- Spacer round the air-pressure sensor on a small drone's flight board, in the wash of four rotors.
- Below: the flat board. Leave a circle of at least 3.5 mm free about the sensor's centre, and at least 1.5 mm of height above the board.
- Above: a soft, air-permeable pad, 7 × 7 × 2 mm, which covers the sensor and must be held without touching it.
- The shell's roof is more than 6 mm above the board.
- Slow pressure changes must still reach the sensor; gusts and light should not.
- The board vibrates on soft mounts. No holes are available for fastening.
- 100,000 a year, placed by hand.

The sensor needs a wall round it that neither presses on it nor seals it off. A rigid frame would need glue and could rattle, so I cut this from 2 mm foam with adhesive on both faces. One face holds it to the board, the other holds the pad, and the assembler needs no glue.

The outline is 7 × 7 mm with 1 mm corners, the same as the pad's, so the two line up by eye. A round 4 mm window clears the sensor and leaves 1.5 mm of foam at the narrowest place for the adhesive to hold. The 2 mm thickness keeps the pad off the sensor, and the two layers together stand 4 mm high, under the roof.

It is a flat shape with one hole, so a steel-rule die cuts it from sheet in one stroke, with no mould to pay for.

The part in build123d (millimetres):

```python
"""Barometer frame."""

import math
from build123d import *

DRAFT = 1.0
FOAM = (7, 7, 2)
FOAM_WINDOW = 4


def lean(height, angle=DRAFT):
    return abs(height) * math.tan(math.radians(angle))


def pin(at, root, tip, d, draft=0.0):
    """An upright boss or hole, d across at its tip and wider by the draft at its root."""
    place = Plane((*at, tip), z_dir=(0, 0, root - tip))
    if draft:
        return Solid.make_cone(d / 2, d / 2 + lean(root - tip, draft), abs(root - tip), place)
    return Solid.make_cylinder(d / 2, abs(root - tip), place)


def make_barometer_foam():
    with BuildPart() as foam:
        with BuildSketch():
            RectangleRounded(*FOAM[:2], 1)
        extrude(amount=FOAM[2])
    return foam.part


with BuildPart() as frame:
    add(make_barometer_foam())
    add(pin((0, 0), 0, FOAM[2], FOAM_WINDOW), mode=Mode.SUBTRACT)

result = frame.part
```
